Inside a vacuum bell, a hand-moved stick carries interchangeable needles with 2 mm shanks, 50 mm long. Please design the piece that joins needle to stick.

Measure downwards from the shoulder where the 4.75 mm stick steps down to its end pin. The pin is 2.95 mm across and 11 mm long, with a waist 2.35 mm across and 3 mm wide, centred 6 mm down. The needle's tip must stand 61 mm down.

It also ends the outward stroke, against a flat under a pivot ball, round a 5.5 mm hole. A 15 N hand pull then tries to draw the pin out, which could let air in. Pushing inwards brings 18 N. At full tilt there is a space 14 mm across round the stick's axis.

It works at 0.1 mbar, so no pocket may trap air. Needles are changed with hand tools. 50 a year.

Two different shanks must meet on one axis, and the upper must never pull out. The holder is turned from 304 bar, bored from both ends and cross-tapped M3 twice.

From the top, a 3 mm socket takes the pin. It is 0.5 mm deeper than the pin, so the stick's shoulder seats on the top face and carries any inward push on the holder itself. The upper screw sits 6 mm down and stands 0.3 mm deep in the waist, so the pin is held by shape as well as friction.

A 2.1 mm bore runs right through the rest, so no closed pocket remains. The needle butts on the pin's end, which puts its tip 61 mm down without measuring. An inward push on the tip goes straight into the pin: 18 N on the waist's 4.3 mm² is only about 4 MPa. With the length at 26 mm, 15 mm of the shank is held.

The 9 mm outside gives the upper screw 3 mm of thread, six pitches. The top face is 8 mm across, enough to stop round the ball's 5.5 mm hole.

CAD program (OpenSCAD, mm):

```openscad
// Tool holder. Z runs up from its lower end, where the needle comes out;
// the stick's shoulder rests on the top face, at z = HOLDER_H.

$fn = 96;

eps = 0.01;

EDGE = 0.5;
HOLDER_D = 9;
HOLDER_H = 26;
HOLDER_SCREW = 3;
SOCKET_D = 3;
SOCKET_H = 11.5;
NEEDLE_SCREW_Z = 6.5;
STICK_SCREW_Z = 20;
TOOL_BORE = 2.1;

module disc(d, z0, z1) {
    translate([0, 0, z0])
        cylinder(d = d, h = z1 - z0);
}

module chamfered_disc(d, h, edge) {
    rotate_extrude()
        polygon([
            [0, 0],
            [d / 2 - edge, 0],
            [d / 2, edge],
            [d / 2, h - edge],
            [d / 2 - edge, h],
            [0, h]
        ]);
}

module side_hole(d, z, depth) {
    translate([0, 0, z])
        rotate([0, 90, 0])
            cylinder(d = d, h = depth);
}

module holder() {
    difference() {
        chamfered_disc(HOLDER_D, HOLDER_H, EDGE);
        disc(TOOL_BORE, -eps, HOLDER_H + eps);  // through, so that no air is trapped
        disc(SOCKET_D, HOLDER_H - SOCKET_H, HOLDER_H + eps);
        for (z = [NEEDLE_SCREW_Z, STICK_SCREW_Z])
            side_hole(HOLDER_SCREW, z, HOLDER_D);
    }
}

holder();
```
